In the side of a target aircraft's welded tube body, one bay needs a brace against the tail's up and down loads. Its lower end meets the axis of a 12 mm post, our datum, which leans outboard by 27.9 degrees from vertical. Its upper end meets the axis of a 16 mm longeron 282 mm aft, 244 mm higher and 100 mm further outboard; the longeron is level there and closes toward the centre line by 5.8 degrees as it runs aft. The brace sees 0.7 kN, in pull or in push. It sits under doped cloth in coastal air. Each aircraft has one on either side, 9,600 a year.

Push is the worse case for a member 386 mm long between joint centres. A 10 x 1.5 mm tube has a second moment of 373 mm⁴ and buckles at π² × 210,000 × 373 / 386² = 5.2 kN with pinned ends, seven times the load. The direct stress is only 17 MPa over 40 mm².

The tube is thinner than both neighbours, so each end sits fully on a round surface and can be welded all round. The ends are notched to 12 and 16 mm at their own angles. Brace, post and longeron lie in one plane, so the piece has no hand and serves both sides.

S355 welds readily and matches the strength that a light frame needs. The tube is sawn, notched in a jig and painted with the truss.

The model, in build123d:

```python
"""Chute diagonal. The origin is its upper end, on the longeron's axis; X runs down the brace to the post's axis, the datum, at x = 386."""

from collections import namedtuple
from functools import cache
from build123d import *

X, Y, Z = Vector(1, 0, 0), Vector(0, 1, 0), Vector(0, 0, 1)
DECK_Z, LEAN = 1302, 0.53  # longeron centres; half width for each mm of depth
LONGERON_D = 16
TRUSS_D = 12
DIAGONAL_D = 10
TRUSS_WALL = 1.5
MOUNT_Y, NOSE_KINK_Y, BULKHEAD_Y, SHOULDER_Y = 290, 372, 385, 670
NOSE_HALF = 76
NOSE_KEEL_Z = 1120
BELLY_Y, DOOR_FRONT_Y, DOOR_REAR_Y, STERN_Y = 830, 1280, 1876, 2555
KEEL_Z = (942, 925, 1040, 1237)  # at those four stations
STERN_DECK_Z = 1260
POST_Y = {"tank": (745, 880), "wing": (914, 914), "radio": (1250, 1250), "launch": (1530, 1530), "chute": (1844, 1844), "servo": (2092, 2092)}  # head, foot
MOUNT_T = 3
Tube = namedtuple("Tube", "a b d wall on flats blunt", defaults=(0, (), (), 0))


def on_line(a, b, x=None, y=None, z=None):
    way, value = next((way, value) for way, value in ((X, x), (Y, y), (Z, z)) if value is not None)
    return a + (b - a) * ((value - a.dot(way)) / (b - a).dot(way))


def at(tube, **where):
    return on_line(tube.a, tube.b, **where)


def heading(tube):
    return (tube.b - tube.a).normalized()


def seat(tube):
    """Where a tube stands: X along it, and the first thing that it meets in its XY plane."""
    lean = heading(tube.on[0]) if tube.on else X if abs(heading(tube).Z) > 0.999 else Z
    return Plane(tube.a, x_dir=heading(tube), z_dir=heading(tube).cross(lean)).location


def facing(point, way, x_dir=None):
    return Plane(point, x_dir=x_dir, z_dir=way).location


def run_at(points, y, d):
    """The straight run of a bent tube that passes the station y."""
    return next(Tube(a, b, d) for a, b in zip(points, points[1:]) if y <= b.Y or b is points[-1])


KEEL = [Vector(0, BULKHEAD_Y, NOSE_KEEL_Z), *(Vector(0, y, z) for y, z in zip((BELLY_Y, DOOR_FRONT_Y, DOOR_REAR_Y, STERN_Y), KEEL_Z))]
DECK_EDGE = [Vector(LEAN * (z - keel.Z), keel.Y, z) for keel, z in zip((on_line(*KEEL[1:3], y=SHOULDER_Y), *KEEL[2:]), (DECK_Z, DECK_Z, DECK_Z, STERN_DECK_Z))]
LONGERON = [Vector(NOSE_HALF, MOUNT_Y + MOUNT_T, DECK_Z), Vector(NOSE_HALF, NOSE_KINK_Y, DECK_Z), *DECK_EDGE]


def longeron(y):
    return run_at(LONGERON, y, LONGERON_D)


def keel(y):
    return run_at(KEEL, y, LONGERON_D)


def edge_at(y):
    return at(longeron(y), y=y)


def keel_at(y):
    return at(keel(y), y=y)


def diagonal(top_y, post, height):
    return Tube(edge_at(top_y), at(POSTS[post], z=POSTS[post].b.Z + height), DIAGONAL_D, TRUSS_WALL, (longeron(top_y), POSTS[post]))


POSTS = {name: Tube(edge_at(head), keel_at(foot), TRUSS_D, TRUSS_WALL, (longeron(head), keel(foot))) for name, (head, foot) in POST_Y.items()}
DIAGONALS = {"radio": diagonal(1112, "wing", 70), "door": diagonal(1322, "launch", 55), "chute": diagonal(1812, "launch", 85),
             "servo": diagonal(1902, "servo", 55), "tail": diagonal(2245, "servo", 80)}


def notches(tube):
    """What is cut from a tube, in its own frame: (a point on the cutter's axis, its direction, its diameter)."""
    own = Plane(seat(tube))
    cuts = []
    for mate in tube.on:
        point = own.to_local_coords(mate.a)
        way = own.to_local_coords(mate.a + heading(mate)) - point
        flat = Vector(0, way.Y, way.Z)
        cuts.append((point - way * (point.dot(flat) / flat.dot(flat)), way, mate.d))
    return cuts


def saw_cuts(tube):
    own = Plane(seat(tube))
    return [(own.to_local_coords(point), own.to_local_coords(point + normal) - own.to_local_coords(point)) for point, normal in tube.flats]


def notched(tube, box=None):
    length = (tube.b - tube.a).length + (2 * tube.d if tube.flats else 0)
    with BuildPart() as piece:
        with BuildSketch(Plane.YZ.offset(tube.blunt)):
            if box:
                RectangleRounded(*box, 2 * tube.wall)
                RectangleRounded(box[0] - 2 * tube.wall, box[1] - 2 * tube.wall, tube.wall, mode=Mode.SUBTRACT)
            else:
                Circle(tube.d / 2)
                Circle(tube.d / 2 - tube.wall, mode=Mode.SUBTRACT)
        extrude(amount=length - 2 * tube.blunt)
        for point, normal in saw_cuts(tube):
            split(bisect_by=Plane(point, z_dir=normal))
        for point, way, d in notches(tube):
            with Locations(facing(point, way)):
                Cylinder(d / 2, 12 * tube.d, mode=Mode.SUBTRACT)
    return piece.part


@cache
def make_chute_diagonal():
    return notched(DIAGONALS["chute"])


result = make_chute_diagonal()
```
